This screw locks a battery to its controller. It is held in a ferrule, lifted by a spring and turned by a knob; some people will use a cross driver. It must stand 0.5 N m. One per battery, 50,000 a year.

Datum: the ferrule's top face, where the screw stops when tight. The face is a ring from 5.6 to 8.5 mm across.
- The ferrule's bore is 5.6 mm down to a ledge at -7.8 mm, then 3.6 mm down to its foot at -10.6 mm. The foot rests on a standoff with an M3 x 0.5 thread; we want at least 3.5 mm of engagement.
- Released, the screw rises 5 mm. Its tip must then be inside the foot.
- The spring stands on the ledge, 4.3 mm inside diameter, and pushes the screw up.
- The knob has a seat 8.8 mm across, with a roof 0.8 mm thick above it and a 7 mm hole in the roof. The screw has to drive it without slipping.

Foot and travel fix the length. At 15 mm under the flange, 4.4 mm enters the standoff, and the tip rests 0.6 mm inside the foot when released.

The flange is 2.2 mm thick and lands on the ferrule's face, so the clamp load bypasses the knob. The ferrule's face is wide for an M3 and takes much of the torque. With friction at 0.15, each newton of load costs 0.15 x 3.5 = 0.53 N mm on that face and 0.31 N mm in the thread, so the load is about 500 / 0.84 = 595 N, or 118 MPa in the M3 thread. Slippery faces, at 0.1, raise it to 850 N and 170 MPa. The flange's rim is knurled to 8.88 mm. Its crests bite into the 8.8 mm seat and carry the torque; this grip is to be tested. A 0.2 mm chamfer leads it in.

Above the flange, a 6.6 mm boss stands in the roof's hole and ends flush with the knob. It holds the cross recess. The recess's wings taper from 3.8 mm across at the top to 2.3 mm at the floor, as in a standard No. 2 recess. Upright wings would leave 0.75 mm beyond each of the driver's blades there, and their ends would guide it only at the rim. Below, a 4 mm neck centres the spring.

A 9 mm flange on a 3 mm shank would waste most of a bar, so I cold head it in stainless steel 304 and roll thread and knurl. The thread is 9 mm long and stops well short of the neck.

The part in FreeCAD (millimetres):

```python
"""Captive screw. z = 0 is the underside of the flange, whose knurled rim drives the knob."""

import FreeCAD as App
import Part
from FreeCAD import Vector

SHEET = 1.2
M3, M3_PITCH = 3, 0.5
CROSS_L, CROSS_W = 3.8, 0.9  # cross recess ISO 4757 type H, No. 2
CROSS_ROOT = 2.3  # across the wings at their floor
CROSS_DEPTH = 1.6
CROSS_POINT = 0.5
FERRULE_H, TRAVEL = 9, 5
TIP_IN = 0.6  # at rest the screw's tip lies this far inside the ferrule and clears the standoff
COLLAR_H = 0.4
COLLAR_Z = -SHEET - COLLAR_H
KNOB_TOP_T = 0.8
KNOB_SEAT = 8.8
BOSS_D = 6.6
FLANGE_H, NECK_D, NECK_L, NECK_CONE = 2.2, 4, 2.5, 1.2
GRIP, LEAD_IN = 0.08, 0.2  # only the crests of the flange's knurl cut into the knob, by GRIP; the flange's chamfer
FLANGE_Z = FERRULE_H + TRAVEL  # underside of the screw's flange, at rest, above the sheet that holds the ferrule
THUMB_L = FLANGE_Z - COLLAR_Z - TIP_IN
THREAD_L, THREAD_BLANK = 9, M3 - 0.65 * M3_PITCH


def turned(points):
    """Revolves an outline of (radius, z) about z."""
    outline = [Vector(r, 0, z) for r, z in points]
    face = Part.Face(Part.makePolygon(outline + outline[:1]))
    return face.revolve(Vector(0, 0, 0), Vector(0, 0, 1), 360)


def cross_outline():
    # the arms overshoot CROSS_L; the taper trims their ends
    arm = [(CROSS_W, -CROSS_W / 2), (CROSS_L, -CROSS_W / 2), (CROSS_L, CROSS_W / 2), (CROSS_W, CROSS_W / 2)]
    return [Vector(c * x - s * y, s * x + c * y, 0) for c, s in ((1, 0), (0, 1), (-1, 0), (0, -1)) for x, y in arm]


def recess():
    """Four wings that taper to their floor, and a seat for the driver's point; z = 0 is the head's top."""
    outline = cross_outline()
    wings = Part.Face(Part.makePolygon(outline + outline[:1])).extrude(Vector(0, 0, -CROSS_DEPTH))
    taper = Part.makeCone(CROSS_ROOT / 2, CROSS_L / 2, CROSS_DEPTH, Vector(0, 0, -CROSS_DEPTH))
    taper = taper.rotated(Vector(0, 0, 0), Vector(0, 0, 1), 45)  # keeps the cone's seam between the wings
    seat = Part.makeCone(0, CROSS_W, CROSS_POINT, Vector(0, 0, -CROSS_DEPTH - CROSS_POINT))
    return wings.common(taper).fuse(seat)


def screw_head(flange_d):
    flange, boss, top = flange_d / 2, BOSS_D / 2, FLANGE_H + KNOB_TOP_T
    return [(NECK_D / 2, -NECK_L), (NECK_D / 2, 0), (flange, 0), (flange, FLANGE_H - LEAD_IN), (flange - LEAD_IN, FLANGE_H),
            (boss, FLANGE_H), (boss, top - 0.2), (boss - 0.2, top), (0, top)]


tip, run_out = -THUMB_L, THREAD_L - THUMB_L
result = turned([
    (0, tip), (M3 / 2 - 0.4, tip), (M3 / 2, tip + 0.4), (M3 / 2, run_out), (THREAD_BLANK / 2, run_out),
    (THREAD_BLANK / 2, -NECK_L - NECK_CONE), *screw_head(KNOB_SEAT + GRIP),
]).cut(recess().translated(Vector(0, 0, FLANGE_H + KNOB_TOP_T)))
Part.show(result)
```
